Between a robot's body and its load tray stands a raised deck. This part is the painted wall round it.

- Below is a light band of the same plan: 310 × 344 mm outside, 14 mm corner radius, 3 mm wall. Its top edge is 383 mm above the floor, and it hangs from this part.
- Above is a flat aluminium plate, 312 × 346 mm, with its underside at 434 mm.
- Inside, four 16 mm posts at 272 × 306 mm centres carry the load, so the wall sees only knocks, the band's weight and the press of a foam seal.
- The body's shell stands round the wall's lower part at both sides, 0.5 mm clear of it. The seal lies under the shell's edge and is squeezed 1.6 mm against the wall.
- The outside is painted and seen from the front and both sides; the rear is seen least.
- Volume is 100 a year, and no tool should be bought for it.

Nothing stands on this wall, so it can be a plain strip. I cut it on a panel saw from 3 mm ABS, 51 mm high to fill the space between band and plate, and bend it hot round a simple form. A laser would melt the edges that are to be glued, and ABS gives off hydrogen cyanide under it. A formed or moulded box would need its own tool, and a print of this size would cost more and need filling before paint.

The 14 mm outside corners leave 11 mm inside, which hot ABS takes without whitening. The posts stay about 8 mm clear of the wall.

A 3 mm wall matches the band, so the two meet edge to edge with enough width to glue. The upper edge is glued under the plate, which then holds the strip in shape. The strip's ends meet in a 0.2 mm joint in the rear side, off the middle, where it is seen least.

The part in OpenSCAD (millimetres):

```openscad
// Deck box. z = 0 is the wall's lower edge, 383 mm above the floor; the rear is at +y.

$fn = 96;

WALL = 3;
DECK_W = 310;
DECK_L = 344;
DECK_R = 14;
BOX_Z = 383;
TRIM_Z = 434;

module rounded(width, length, radius, grow = 0) {
    offset(r = radius + grow)
        square([width - 2 * radius, length - 2 * radius], center = true);
}

module deck_outline(grow = 0) {
    rounded(DECK_W, DECK_L, DECK_R, grow);
}

// A strip bent hot round a form, closing at the rear.
module deck_wall() {
    difference() {
        deck_outline();
        deck_outline(-WALL);
        translate([-DECK_W / 4, DECK_L / 2])
            square([0.2, 4 * WALL], center = true);
    }
}

linear_extrude(height = TRIM_Z - BOX_Z)
    deck_wall();
```
